A robot's wrist pitch motor turns the whole hand through this part, which links its output to the side of the hand's bracket. Measured from the motor's axis and output face, the output is 35 mm across, with six M3 threads on a 29 mm circle, two 3 mm dowels at 9 mm radius, straight above and below the axis and each midway between two threads, that stand 2.5 mm out, and a 9.92 mm pilot 1.5 high. The bracket's edge is flush with that face, from 29.7 to 36.5 mm ahead of the axis, with M3 threads 32.7 mm ahead at heights of −3, 5.5 and 18. Behind the face, from 1 to 3.7 mm, the motor's mount has a curved track that is open to 20.9 mm radius and, at the tips of its round ends, to 108.5 degrees to each side of straight ahead; the joint must stop there at 92 degrees. Behind the track, 4 mm from the face, lies the motor's own rim. The peak torque is 10 N m. Outward there are 7 mm to the wrist's outer skin. We make 300 a year.

Both faces to be joined are flush, so a flat plate does it: 4 mm thick, which leaves 3 mm for a cover. Countersunk screws keep its outside flat.

The dowels carry the torque and fix the angle, in close 3.03 mm holes. The 10 mm pilot hole is looser and only leads in. At the bracket the three screws take the torque as a couple about their own middle: 10,000 × 11.2 / 223 = 500 N on the outermost.

For the stop, a curved lug grows from the back of the plate into the track. At 19.2 mm radius it spans 24 degrees between the centres of its round ends and 33 over all, so it meets the ends at 108.5 − 16.5 = 92 degrees either way. It is 3 mm wide and 3.7 high, which leaves 0.3 mm to the motor's rim. At peak torque it takes 10 / 0.0192 = 520 N, over about 31 mm² of root: 17 MPa in shear.

Plate and lug are milled from one piece of 7075-T6, which stands the knocks at the stop better than a softer alloy.

The model, in FreeCAD:

```python
"""Wrist cheek. The motor's axis is the y axis and its output face lies at y = -28; outward is -y, ahead is -x and up is +z."""

import math

import FreeCAD as App
import Part
from FreeCAD import Vector

CLEARANCE = {2: 2.2, 2.5: 2.9, 3: 3.4, 4: 4.5}
SUNK_HEAD = 2.24  # countersunk head, in diameters
SPIGOT_H = 2
PIN_D = 3
FLANGE_D, FLANGE_H, FLANGE_PCD = 35, 6, 29  # the motor's output, with six M3
PILOT_D = 10
RELIEF = 0.3
DOWEL_R = 9
DOWEL_D = 3
DOWEL_SLIP = 0.03
STOP_PLAY = 0.2
STOP_LUG_R, STOP_LUG_ARC = (FLANGE_D + PIN_D) / 2 + STOP_PLAY, 24  # the lug runs in the track in the motor's mount
SPIGOT_ROOM = SPIGOT_H + RELIEF  # depth of the seat behind the track, in which the motor's rim lies
SHEET = 4
WRIST_FACE = -22
CHEEK_SCREWS, CHEEK_SCREW_X = (-3, 5.5, 18), -32.7
WRIST_OUTLINE = [(-38.5, 29), (-23, 30), (-15, 23), (14.5, 23), (25.5, -18.5), (-21, -18.5), (-35, -13), (-38.5, -5)]
WRIST_RIM = 1.7

PY = Vector(0, 1, 0)
NY = Vector(0, -1, 0)
SIX = range(30, 360, 60)
CHEEK_Y = WRIST_FACE - FLANGE_H
CHEEK_TOP = CHEEK_Y - SHEET


def polar(radius, angle, y=0):
    """The point at that heading about the y axis, from +x towards +z."""
    a = math.radians(angle)
    return Vector(radius * math.cos(a), y, radius * math.sin(a))


def circle_of(radius, angles):
    """Seats on the cheek's outer face, with the angles counted from +z."""
    return [polar(radius, 90 + angle, CHEEK_TOP) for angle in angles]


FLANGE_SEATS = circle_of(FLANGE_PCD / 2, SIX)
DOWEL_SEATS = circle_of(DOWEL_R, (0, 180))
CHEEK_SEATS = [Vector(CHEEK_SCREW_X, CHEEK_TOP, z) for z in CHEEK_SCREWS]


def drill(shape, seats, d, depth):
    return shape.cut([Part.makeCylinder(d / 2, depth, seat, PY) for seat in seats])


def countersink(shape, seats, d, top):
    return shape.cut([Part.makeCone(top / 2, d / 2, (top - d) / 2, seat, PY) for seat in seats])


def sunk_holes(shape, seats, d, depth):
    shape = drill(shape, seats, CLEARANCE[d], depth)
    return countersink(shape, seats, CLEARANCE[d], SUNK_HEAD * d)


def flange_holes(shape, thick):
    """What a driven piece needs on an output flange: pilot, two dowel holes, six countersunk holes."""
    shape = drill(shape, [Vector(0, CHEEK_TOP, 0)], PILOT_D, thick)
    shape = drill(shape, DOWEL_SEATS, DOWEL_D + DOWEL_SLIP, thick)
    return sunk_holes(shape, FLANGE_SEATS, 3, thick)


def stop_lug(y, angle):
    """Stands on the face that lies on a flange, at that heading."""
    r = PIN_D / 2
    inner, outer = STOP_LUG_R - r, STOP_LUG_R + r
    start, end = angle - STOP_LUG_ARC / 2, angle + STOP_LUG_ARC / 2
    start_tip = polar(STOP_LUG_R, start, y) + polar(r, start - 90)
    end_tip = polar(STOP_LUG_R, end, y) + polar(r, end + 90)
    arcs = [
        Part.Arc(polar(outer, start, y), polar(outer, angle, y), polar(outer, end, y)),
        Part.Arc(polar(outer, end, y), end_tip, polar(inner, end, y)),
        Part.Arc(polar(inner, end, y), polar(inner, angle, y), polar(inner, start, y)),
        Part.Arc(polar(inner, start, y), start_tip, polar(outer, start, y)),
    ]
    face = Part.Face(Part.Wire([arc.toShape() for arc in arcs]))
    return face.extrude(PY * (FLANGE_H - SPIGOT_ROOM))


WRIST_TRACK = 180


def wrist_plate(inset):
    points = [Vector(x, CHEEK_Y, z) for x, z in WRIST_OUTLINE]
    outline = Part.Face(Part.makePolygon(points + points[:1]))
    plate = outline.makeOffset2D(-inset, 2).extrude(NY * SHEET)
    # the corner edges are the only ones centred at half the sheet's thickness
    corners = [e for e in plate.Edges if abs(e.CenterOfMass.y - (CHEEK_Y - SHEET / 2)) < 0.01]
    return plate.makeFillet(1.5, corners)


part = wrist_plate(WRIST_RIM + 0.3)
part = part.fuse(stop_lug(CHEEK_Y, WRIST_TRACK)).removeSplitter()
part = flange_holes(part, SHEET)
part = sunk_holes(part, CHEEK_SEATS, 3, SHEET)

result = part
Part.show(result)
```
